Can you do the sealing face of our vacuum gripper? It picks cartons from above, up to 30 kg, often with a tape seam or a slight bulge, and not every carton covers the whole gripper.

It goes under a flat aluminium plate, 178 x 112. From the plate's middle there are six Ø22 suction holes, three along at 55.5 pitch and two across at 50. Each is covered by a filter disc, Ø32 and 0.5 thick, stuck to the plate's underside and changed from below. Each hole has its own flow restrictor above, so one open hole does not lose the rest.

Working vacuum is 0.6 bar. The carton is also moved sideways at 2.5 m/s². Keep the height under 30 mm. The hall is dry and dusty. We need 100 a year, plus spares as it wears.

Partial cover is the main case, so each suction hole gets its own closed cell. Six cells of 49 x 44 mm, with 5 mm corners, add up to 12,800 mm². At 0.06 MPa they hold 770 N, 2.6 times the weight of a 30 kg carton. Moved sideways at 2.5 m/s², with friction of about 0.5 between foam and cardboard, that carton needs 30 x (9.81 + 2.5 / 0.5) = 444 N, which leaves a factor of 1.7. One cell holds 128 N, so with a factor of 1.5 each covered cell carries 5.7 kg at the full 0.6 bar, and a 30 kg carton must cover all six. Open holes still draw air through their restrictors and lower the vacuum, and the load falls with it: at 0.4 bar a cell carries only 3.8 kg. Before the load for partly covered cartons is set, the vacuum must be measured with those holes open. The Ø32 filter discs fit inside them and can be reached from below.

The pad is closed-cell EPDM foam, 18 mm thick: air cannot leak through the walls, and they give enough to follow tape and bulges. Walls between cells are 6 and 6.5 mm. The rim is 9 mm, because it meets the carton's edges.

The outline matches the plate, 178 x 112, so the whole upper face can be glued. The shape is the same through its thickness, so it is cut from sheet by water jet; a laser would char the walls of rubber foam this thick. The jet needs no tool, and spares cost no more to set up.

CAD program (FreeCAD, mm):

```python
"""Foam pad."""

import FreeCAD as App
import Part
from FreeCAD import Vector

GRIP_L = 148
GRIP_W = 112
CAP_T, GASKET_T, PAD_T = 14, 1, 18
CELLS = (3, 2)
CELL_PITCH = (55.5, 50)
CELL = (49, 44)


def cell_spots():
    return [
        Vector((i - (CELLS[0] - 1) / 2) * CELL_PITCH[0], (j - (CELLS[1] - 1) / 2) * CELL_PITCH[1], 0)
        for i in range(CELLS[0])
        for j in range(CELLS[1])
    ]


def rounded_block(length, width, height, radius, centre=Vector(0, 0, 0)):
    block = Part.makeBox(length, width, height, centre - Vector(length / 2, width / 2, 0))
    corners = [e for e in block.Edges if e.BoundBox.ZLength > height / 2]
    return block.makeFillet(radius, corners)


pad = rounded_block(GRIP_L + 2 * (CAP_T + GASKET_T), GRIP_W, PAD_T, 2)
cells = [rounded_block(*CELL, PAD_T, 5, spot) for spot in cell_spots()]

result = pad.cut(cells)
Part.show(result)
```
